A pool robot is pushed by its pump's jet, and this turning part sends the jet out of one of two opposite outlets; 50,000 a year. From its vertical axis and the deck below: water comes up a 54 mm throat with a lip 60.5 mm across and 2.5 mm high; the outlets are 44.5 mm wide, from 0.5 to 25.5 mm up, in a drum of 70 mm inside radius. A 6 mm stud stands from 7.6 to 13.6 mm, and an 8 mm spindle with 6 mm flats, and a hole up its end for a 2.9 mm tapping screw, hangs from a bearing at 35 mm down to 28.4 mm. The water's swirl, about 50 N mm, turns the part. Across the top, 38.5 mm up, lie a floating handle's two 12.6 mm barrels, each with a finger reaching 7.6 mm from its axis at 46–51.6 mm from the centre, and a notch at 59.4–66 mm that is open when upright. The part must tip the handle by 42° near each outlet, be held there while it leans, and pass when it stands up.

Swirl is the only drive, so friction must stay low and grit must not jam it. I choose acetal, and leave 1 mm between hood and deck.

The hood is open below and at its nozzle, so it moulds without slides. Its nozzle, about 42 mm wide, is a little narrower than the outlet. Three vanes under the roof catch the swirl. A sleeve runs on the stud near the jet's height, so the jet's reaction doesn't tilt the hood.

Two teeth stand on the roof, their crests 4.5 mm below the handle's axis. The cam, 47–50 mm out, rises at 25°, lifts the finger and tips the handle. The lug, 61–64 mm out, has a nearly upright front and then rests on the barrel's round. Its level push is 50 / 62.5 = 0.8 N. It touches 4.5 mm below the axis on a radius of 6.3 mm, where the round faces it at 0.7 of square, so the force on the round is 0.8 / 0.7 = 1.1 N. That force goes through the handle's axis, so it doesn't turn it.

Both backs slope at 55°, so a handle that is folded down onto them pushes the part aside. A web below the teeth keeps their height.

CAD program (CadQuery, mm):

```python
"""Deflector, about its vertical axis. The deck lies at z = 125, not at 0."""

import math
import cadquery as cq

WALL, DRAFT = 2.5, 1
CLEAR = {2.9: 3.3, 3: 3.4, 3.5: 3.9, 4: 4.2}
DECK_Z = 125
STUD_D = 6
DISH_Z = 160
PIVOT_Z = 163.5
BARREL_R = 6.3
CAM_DIP = 4.5
CAM_LANE = (47, 50)
CAM_SLOPE = 25
CAM_PAST = 10
CREST = 0.8
LUG_LANE = (61, 64)
BACK_SLOPE = 55
HOOD_R, HOOD_IN, HOOD_Z, HOOD_GAP, NOZZLE_W, SLEEVE_FOOT, VANE_H = 68.3, 31, 150.5, 1, 42, 134, 8
BEARING_BORE = 8
SPINDLE_FLATS = 6


def section(*corners):
    """An outline in radius (or x) and height."""
    return cq.Workplane("XZ").polyline(corners).close()


def drafted(outline, z0, z1, angle=DRAFT):
    """The outline as drawn at z0, narrowing toward z1."""
    feature = outline.extrude(abs(z1 - z0), taper=angle)
    if z1 < z0:
        feature = feature.mirror("XY")
    return feature.translate((0, 0, z0))


def pad(x0, x1, y0, y1, z0, z1, angle=DRAFT):
    outline = cq.Workplane("XY").polyline([(x0, y0), (x1, y0), (x1, y1), (x0, y1)]).close()
    return drafted(outline, z0, z1, angle)


def post(d, z0, z1, angle=DRAFT):
    """A boss or core pin, d across at z0 and narrowing toward z1."""
    tip = d / 2 - abs(z1 - z0) * math.tan(math.radians(angle))
    return section((0, z0), (d / 2, z0), (tip, z1), (0, z1)).revolve(360, (0, 0, 0), (0, 1, 0))


def hole(screw, z0, z1):
    return post(CLEAR[screw], z0, z1, 0)


def turned(shape, angle):
    return shape.rotate((0, 0, 0), (0, 0, 1), angle)


def hood_plan(grow):
    """A round chamber over the throat, and a nozzle that is a little narrower than the outlet."""
    r, half, blend = HOOD_IN + grow, NOZZLE_W / 2 + grow, 12 - grow
    # The blend between chamber and nozzle is centred at (x, half + blend)
    x = math.sqrt((r + blend) ** 2 - (half + blend) ** 2)
    tx, ty = (c * r / (r + blend) for c in (x, half + blend))
    return (
        cq.Workplane("XY")
        .moveTo(x, -half)
        .lineTo(HOOD_R + 5, -half)
        .lineTo(HOOD_R + 5, half)
        .lineTo(x, half)
        .tangentArcPoint((tx, ty), relative=False)
        .threePointArc((-r, 0), (tx, -ty))
        .tangentArcPoint((x, -half), relative=False)
        .close()
    )


def escapement_tooth(lane, front, slope):
    """A tooth on the deflector's roof at +y, whose crest begins at x = front. Its back slopes, so a folded handle pushes it aside,
    and is steep, so the rising handle's finger clears the cam when the pump lifts the hood."""
    foot, crest = HOOD_Z + WALL - 0.5, PIVOT_Z - CAM_DIP
    rise, fall = ((crest - foot) / math.tan(math.radians(a)) for a in (slope, BACK_SLOPE))
    ring = section(
        (lane[0] - 0.1, foot), (lane[1] + 0.1, foot), (lane[1], crest + 1), (lane[0], crest + 1)
    ).revolve(360, (0, 0, 0), (0, 1, 0))
    profile = section(
        (front - rise, foot), (front, crest), (front + CREST, crest), (front + CREST + fall, foot)
    ).extrude(-HOOD_R)
    return ring.intersect(profile)


def make_deflector():
    """A hood over the throat, locked with its nozzle toward +x."""
    low, top = DECK_Z + HOOD_GAP, HOOD_Z + WALL
    web = pad(HOOD_IN + 1, HOOD_R, -0.9, 0.9, HOOD_Z + 1, low, 0.5).intersect(
        section(
            (0, HOOD_Z + 2), (0, HOOD_Z - 24), (HOOD_R - 2, HOOD_Z - 4), (HOOD_R - 2, HOOD_Z + 2)
        ).extrude(2, both=True)
    )
    hood = (
        drafted(hood_plan(WALL + 0.4), HOOD_Z + 1, low, 0.6)
        .cut(drafted(hood_plan(0.3), low - 1, HOOD_Z + 2, 0.6))
        .intersect(post(2 * HOOD_R - 0.2, HOOD_Z + 2, low - 1, angle=0.6))
        .union(post(2 * HOOD_R, HOOD_Z, top))
    )
    # A sleeve runs on the deck's stud, in line with the jet, so that neither jet nor lug tilts the hood; three vanes catch the swirl
    hood = hood.union(post(STUD_D + 4.8, HOOD_Z + 1, SLEEVE_FOOT, angle=0.6))
    vane = pad(STUD_D / 2 + 1, HOOD_IN + 1, -0.9, 0.9, HOOD_Z + 1, HOOD_Z - VANE_H)
    for angle in (90, 180, 270):
        hood = hood.union(turned(vane, angle))
    hood = hood.cut(post(STUD_D + 0.25, SLEEVE_FOOT, HOOD_Z, angle=0.5))
    hood = hood.cut(post(STUD_D + 1.6, SLEEVE_FOOT - 0.1, SLEEVE_FOOT + 1, angle=45))
    # The cam that tips the handle, the lug that rests on its barrel, and a web under them that keeps their height
    hood = hood.union(turned(escapement_tooth(CAM_LANE, 0, CAM_SLOPE), CAM_PAST))
    hood = hood.union(escapement_tooth(LUG_LANE, math.sqrt(BARREL_R**2 - CAM_DIP**2) + 0.05, 88))
    for angle in (90, 270):
        hood = hood.union(turned(web, angle))
    hood = hood.union(post(12.2, top - 1, DISH_Z))
    r, x = BEARING_BORE / 2 + 0.1, (SPINDLE_FLATS + 0.15) / 2
    y = math.sqrt(r**2 - x**2)
    socket = (
        cq.Workplane("XY")
        .moveTo(x, -y)
        .lineTo(x, y)
        .threePointArc((0, r), (-x, y))
        .lineTo(-x, -y)
        .threePointArc((0, -r), (x, -y))
        .close()
    )
    hood = hood.cut(drafted(socket, DISH_Z, top, 0.5))
    return hood.cut(hole(2.9, HOOD_Z - 1, top + 1))


result = make_deflector()
```
